Three places in each servo, 300,000 a year, need a seat for the end of a hardened 1.99 mm gear pin in glass-filled nylon, in one case in a plate 2.1 mm thick and otherwise in bosses up to 5.5 mm across. The pin stands still and is pushed in by hand at assembly, at least 1.9 mm deep; the worst one presses sideways with 245 N when the servo stalls. Greased steel gears turn on the pin and run against the seat's end face.

Straight in the nylon, the pin would press with 245 / (1.99 x 1.9) = 65 MPa, and the gears would rub on plastic. A bush 3.5 mm across and 2.2 mm long, of which 2.05 mm lie in the nylon, lowers the pressure to 245 / (3.5 x 2.05) = 34 MPa and gives the gears a metal thrust face.

It is turned from free-cutting brass, which runs well against greased steel. The outside is knurled, so that the nylon moulded round it keys in. The bore is reamed to 2.00 mm, a push fit on the pin, because play here shows at the servo's output.

In the thin plate the extra 0.1 mm of length helps the end face stand clear of the plastic. A 0.2 mm countersink at that face leads the pin in. The part is the same in all three places.

The part in CadQuery (millimetres):

```python
"""Pin bush. Its top face takes the gears' thrust. The diamond knurl that keys it in the plastic is drawn plain."""

import cadquery as cq

PIN_BORE = 2
BUSH_D, BUSH_H, BUSH_CHAMFER = 3.5, 2.2, 0.2


bush = (
    cq.Workplane("XY")
    .circle(BUSH_D / 2)
    .extrude(BUSH_H)
    .faces(">Z")
    .workplane()
    .cskHole(PIN_BORE, PIN_BORE + 2 * BUSH_CHAMFER, 90)
)

result = bush
```
